Please design the top cover for the specimen focus unit of a microscope stage. We need 200 a year. It keeps fingers and spilt liquid away from piezo drives at up to 120 V, and is wiped with water and 70% ethanol.

Take heights from the unit's underside and plan positions from the optical axis.

- **Frame:** 224 × 152 mm with 6 mm corner radii. Its top is at 18 mm, with M2 threads at (±60, ±70) and (±104, ±32).
- **Mounting screws:** four M4 cap screws at (±104, ±68) hold the frame to the stage. Their 7 mm heads top out at 16 mm and must be reachable with the cover on.
- **Platform:** it has an open well of 99 × 73 mm with its rim at 17 mm. It sinks 0.25 mm in use and must never be touched. Liquid should run into this well.
- **Slide holder:** 93.6 × 67.6 mm with 4 mm corners, lowered in from above after the cover is fitted.

Liquid decides the shape. A flat plate with a window would let drips creep along its underside into the drives. So the window has a lip, 1 mm thick and 3 mm deep, that ends at 15 mm, 2 mm below the platform's rim. Drips fall into the well. The lip measures 96 × 70 mm outside, which leaves 1.5 mm to the well's wall on every side.

I mill plate and lip in one piece from aluminium 6061-T6, so there is no joint at the window to leak, and anodise it black against wiping. The plate is 2 mm thick and follows the frame's outline. It sits 1 mm above the platform's rim.

The window is 94 × 68 mm, so the slide holder passes with 0.2 mm on each side. Four 8 mm holes let the 7 mm screw heads and their key through. Eight countersunk M2 screws hold the cover and leave nothing standing up to catch a cloth.

CAD program (FreeCAD, mm):

```python
"""Scanner cover."""

import FreeCAD as App
import Part
from FreeCAD import Vector

CLEAR = {2: 2.4, 2.5: 2.9, 3: 3.4, 4: 4.5, 5: 5.5, 6: 6.6}
SCANNER, SCANNER_R, SCANNER_COVER_T, WINDOW = (224, 152, 20), 6, 2, (94, 68)
LIP, LIP_H = 1, 3  # the cover drips into the platform's well, which is open below
SCANNER_SCREWS = [Vector(sx * 104, sy * 68, 12) for sx in (-1, 1) for sy in (-1, 1)]
SCANNER_COVER_SCREWS = [Vector(sx * x, sy * y, SCANNER[2]) for x, y in ((60, 70), (104, 32)) for sx in (-1, 1) for sy in (-1, 1)]


def block(x, y, zs, r):
    """A box with rounded upright edges; a side is a width about 0."""
    box = Part.makeBox(x, y, zs[1] - zs[0], Vector(-x / 2, -y / 2, zs[0]))
    upright = [e for e in box.Edges if e.BoundBox.XLength < 0.01 and e.BoundBox.YLength < 0.01]
    return box.makeFillet(r, upright)


def holes(places, d, z0, z1):
    return [Part.makeCylinder(d / 2, abs(z1 - z0), place + Vector(0, 0, min(z0, z1))) for place in places]


def countersunk(screws, d, grip):
    r = 1.14 * d
    heads = [Part.makeCone(0, r, r, screw - Vector(0, 0, r)) for screw in screws]
    return holes(screws, CLEAR[d], 0, -grip) + heads


heights = (SCANNER[2] - SCANNER_COVER_T, SCANNER[2])
part = block(*SCANNER[:2], heights, SCANNER_R)
part = part.fuse(block(*(v + 2 * LIP for v in WINDOW), (heights[0] - LIP_H, heights[0]), 4 + LIP)).removeSplitter()
part = part.cut(block(*WINDOW, (0, SCANNER[2]), 4))
for tool in holes(SCANNER_SCREWS, 8, 0, 8) + countersunk(SCANNER_COVER_SCREWS, 2, SCANNER_COVER_T):
    part = part.cut(tool)

result = part.removeSplitter()
Part.show(result)
```
